Design the holder that fixes an ultrasonic module under the edge of a car's deck, looking outward. It works indoors and carries only the module's few grams, but students will knock it.

The module's board is 45 x 20 x 1.6, with holes on 41 x 16.5. Two cans, 16 across and 12.3 high, stand 26 apart on its centre line. On the cans' side there is also a crystal, 11.2 x 4.6 x 3.5, centred 7.6 below the middle, and a row of four solder joints, 1.8 high, 8.7 above it. The pins turn upward behind the board.

The deck is 3 thick. Measured inward from its edge, it has a 3.2 hole at 4.6 and a window from 8 to 20, 14.2 wide. The cans should end flush with the edge. The wheels leave 61 mm of width; stay within 25 mm below the deck. We build 400 a year.

With only one screw hole in the deck, the housing could turn when knocked. A lug, 13.8 mm wide and 2 mm high, therefore stands in the deck's window.

The body is 46.5 x 20.4 x 12.4 mm, just deep enough for the cans to end flush. They pass through 16.3 mm bores with flared mouths. Pockets in the rear face clear the crystal, 4 mm deep, and the solder joints, 2.3 mm deep, so the board lies flat.

All this is printed in PETG, front face down. The pockets then open upward, and the lug's 45° slope needs no support.

The deck screw, a 2.9 mm tapping screw, bites into a 2.5 mm pilot between the cans, where the body is 9.7 mm wide at its narrowest. Two small screws in opposite corners hold the board, in 1.5 mm pilots.

CAD program (CadQuery, mm):

```python
"""Sensor housing. z = 0 bears on the sensor's board; +y lies against the deck."""

import cadquery as cq

PLAY = 0.2                                  # tabs in slots
PIN_WINDOW, WINDOW_INSET, SENSOR_SCREW_INSET = (14.2, 12), 14, 4.6
SONAR = (45, 20, 1.6)
SONAR_CAN_D = 16
SONAR_PITCH = 26
PIN_PITCH = 2.54
SONAR_HOLES = (41, 16.5)
SONAR_SCREWS = [(side * SONAR_HOLES[0] / 2, side * SONAR_HOLES[1] / 2) for side in (1, -1)]
CRYSTAL, CRYSTAL_Y = (11.2, 4.6, 3.5), -7.6  # HC-49/S, on the cans' side
HEADER_Y, TAIL_D, TAIL_H = SONAR[1] / 2 - PIN_PITCH / 2, 1.8, 1.8  # the header's solder joints, on the cans' side
HOUSING, HOUSING_ROOM = (46.5, 20.4, 12.4), 0.5

width, height, depth = HOUSING
lug = depth - WINDOW_INSET + PIN_WINDOW[1] / 2 - PLAY

housing = (
    cq.Workplane("XY")
    .box(width, height, depth, centered=(True, True, False))
    .faces(">Z").workplane()
    .rarray(SONAR_PITCH, 1, 2, 1)
    .hole(SONAR_CAN_D + 2 * 0.15)
    .faces("<Z").edges("%CIRCLE").chamfer(0.5 - 0.15)
    .faces(">Z").edges("%CIRCLE").chamfer(0.6 - 0.15)
)

# pilots for the board's screws
housing = housing.cut(cq.Workplane("XY").pushPoints(SONAR_SCREWS).circle(0.75).extrude(5))

# The lug in the deck's window keeps it from turning about its one screw
housing = housing.union(
    cq.Workplane("YZ")
    .polyline([(height / 2, 0), (height / 2 + 2, 0), (height / 2 + 2, lug - 2), (height / 2, lug)])
    .close()
    .extrude(PIN_WINDOW[0] / 2 - PLAY, both=True)
)

# Room for the crystal, open to the lower edge, and for the header's solder joints
crystal_room = (
    cq.Workplane("XY", origin=(0, CRYSTAL_Y + CRYSTAL[1] / 2 + HOUSING_ROOM - height / 4, 0))
    .rect(CRYSTAL[0] + 2 * HOUSING_ROOM, height / 2)
    .extrude(CRYSTAL[2] + HOUSING_ROOM)
    .edges("|Z").fillet(CRYSTAL[1] / 2)
)
header_room = (
    cq.Workplane("XY", origin=(0, HEADER_Y, 0))
    .rect(3 * PIN_PITCH + TAIL_D + 2 * HOUSING_ROOM, height - 2 * HEADER_Y)
    .extrude(TAIL_H + HOUSING_ROOM)
)
housing = housing.cut(crystal_room).cut(header_room)

# pilot for a 2.9 tapping screw
housing = housing.cut(
    cq.Workplane("XZ", origin=(0, height / 2, depth - SENSOR_SCREW_INSET)).circle(1.25).extrude(8.5)
)

result = housing
```
